Thirty circuit boards a year are needed to control a small robot from a narrow bay between two of its end plates, each 52 mm square. From the board's centre, seen from the front, four M3 screws with 6 mm spacers pass on a 30 mm square. The front plate is 10 mm ahead; its window is 42 mm wide from 7.8 mm below centre to 10 mm above. The rear plate is 3 mm behind, with a window 20 mm high, from 20 mm left to 22 mm right. Three-pin motor plugs, 7.8 × 2.5 mm and longer than the gaps, arrive through both windows: up to eight in front and one behind. A 10-way ribbon leaves upward, the battery plug comes from the right, and power switch and reset button are worked from above. Current is up to 2.1 A.

The windows decide the layout, since the motor plugs are longer than the gap on either side of the board. The board is 1.6 mm FR4, 50 mm square, just inside the end plates' outline, with four 3.2 mm screw holes.

Eight rows of three holes at 2.54 mm pitch run from 2.5 mm left of centre to 15.2 mm right, 2.5 to 7.6 mm above it. All their plugs fall inside the front window. Three more holes, 7.5 mm left, take the rear motor's header, which faces the rear window.

The ribbon's 2 × 5 holes start 11.4 mm above centre, so that a right-angle header opens at the top edge. Switch and button holes lie near the two top corners, and the battery inlet's pair is 18 mm to the right. Pin holes are 1.0 mm. The button also has two 1.3 mm holes for bracket legs, which take the finger's push off its contacts.

CAD program (OpenSCAD, mm):

```openscad
// Controller board.

$fn = 96;

BOLT_SQUARE = 30;  // the square of the four screws through both end plates
M3_HOLE = 3.2;
CORNERS = [for (c = [[-1, 1], [1, 1], [1, -1], [-1, -1]]) c * BOLT_SQUARE / 2];
PITCH = 2.54;
PCB = 1.6;
PIN_HOLE = 1;

// A point of the 2.54 mm grid, whose rows lie half a pitch off the board's centre.
function hole(column, row) = [column * PITCH, (row + 0.5) * PITCH];

HEADER_AT = hole(0, 4);
HEADER_PINS = [for (k = [-2:2], row = [0, 1]) [k * PITCH, row * PITCH]];
CONTROLLER = 50;
CORNER_RADIUS = 1;
SERVO_PORTS = 8;
SERVO_PORT_AT = [-PITCH, 2 * PITCH];
TAIL_PORT_AT = [-7.5, 6];  // port 1 again, on the back of the board, for the tail servo
POWER_SWITCH_AT = [-20, 21];
RESET_AT = [20, 22.4];
SWITCH_PINS = [for (k = [-1:1]) [k * PITCH, 0]];
RESET_PINS = [[-2.25, 0], [2.25, 0]];
RESET_LEGS = [[-3.5, -2.5], [3.5, -2.5]];  // the bracket of a PTS645 right-angle button
LEG_HOLE = 1.3;
INLET_AT = [18, -5.5];  // JST XH
INLET_PINS = [[0, 1.25], [0, -1.25]];

function at(origin, pins) = [for (p = pins) origin + p];

// ground uppermost, supply, pulse
function port_pins(ports) = [for (k = [0:ports - 1], row = [1, 0, -1]) [k * PITCH, row * PITCH]];

pins = concat(
    at(HEADER_AT, HEADER_PINS),
    at(SERVO_PORT_AT, port_pins(SERVO_PORTS)),
    at(TAIL_PORT_AT, port_pins(1)),
    at(POWER_SWITCH_AT, SWITCH_PINS),
    at(RESET_AT, RESET_PINS),
    at(INLET_AT, INLET_PINS)
);

module holes(points, diameter) {
    for (p = points)
        translate(p) circle(d = diameter);
}

module board() {
    linear_extrude(PCB)
        difference() {
            offset(r = CORNER_RADIUS)
                square(CONTROLLER - 2 * CORNER_RADIUS, center = true);
            holes(CORNERS, M3_HOLE);
            holes(pins, PIN_HOLE);
            holes(at(RESET_AT, RESET_LEGS), LEG_HOLE);
        }
}

board();
```
